Trim keys sit in close pairs on a toy drone's transmitter, 7.8 mm apart along x, four to a set and 400,000 a year. Design one. Its switch's plunger is 3.5 mm across and travels 0.25 mm; take its tip as z = 0. The face plate lies between z 1.9 and 3.5. Its hole is an oval of 6.7 x 5.5 mm, long along x. Under the face, beyond each long side of the hole, two ribs leave a 3.3 mm slot between them, centred on the key and reaching out to y ±4.05. The key has to stay in when the set is shaken, keep square to its partner, and not bind if the board sits slightly off. A thumb should find it by feel, about 2 mm proud.

The close pair rules out a flange all round: 1.2 mm on each side of a 6.2 mm key makes 8.6 mm, and the next key is only 7.8 mm away. So the key is held by two ears on its long sides, where there is room. They are 3 mm wide and stand out 1.2 mm, running between the ribs with 0.15 mm on each side, which also keeps the key square. Their tops are at z 1.6, which leaves 0.3 mm of float under the face.

The body is an oval of 6.2 x 5 mm with 0.25 mm of play in its hole. Its flat foot only rests on the plunger, so a board slightly out of line doesn't make it bind. It stands 2 mm over the face, with a 1.6 mm rounded top edge.

It is moulded in ABS. A 2 mm core from below leaves about 1.5 mm at the top and long sides and 2 mm at the ends, so the top doesn't sink.

CAD program (CadQuery, mm):

```python
"""Trim key."""

import math
import cadquery as cq

DRAFT = 1
RIB_DRAFT = 0.6
TX_WALL, TX_FACE = 1.6, 13
KEY_RISE = 2.6
TRIM_L = 6.2
TRIM_W = 5
TX_BOARD_Z = -7.5
TACT_H = 17
KEY_CORE_D = 2
KEY_FLOAT = 0.3
EAR_W = 3
EAR_L = 1.2
BUTTON_FLANGE = TX_FACE - TX_WALL - KEY_FLOAT - TX_BOARD_Z - TACT_H


def tan(degrees):
    return math.tan(math.radians(degrees))


def pillar(d, root, tip, draft=RIB_DRAFT):
    """A boss or core pin: d at its tip, with draft toward its root."""
    height = tip - root
    return (
        cq.Workplane("XY", origin=(0, 0, root))
        .circle(d / 2 + height * tan(draft))
        .extrude(height, taper=draft)
    )


def block(w, l, z0, z1):
    """A plain box between two heights."""
    return cq.Workplane("XY", origin=(0, 0, z0)).box(
        w, l, z1 - z0, centered=(True, True, False)
    )


length = TRIM_L

top = TX_FACE + KEY_RISE - 0.6 - TX_BOARD_Z - TACT_H
key = (
    cq.Workplane("XY")
    .slot2D(length, TRIM_W)
    .extrude(top, taper=DRAFT)
    .faces(">Z")
    .edges()
    .fillet(1.6)
    .union(block(EAR_W, TRIM_W + 2 * EAR_L, 0, BUTTON_FLANGE))
    .cut(pillar(KEY_CORE_D, 0, top - 1.5))
)

result = key
```
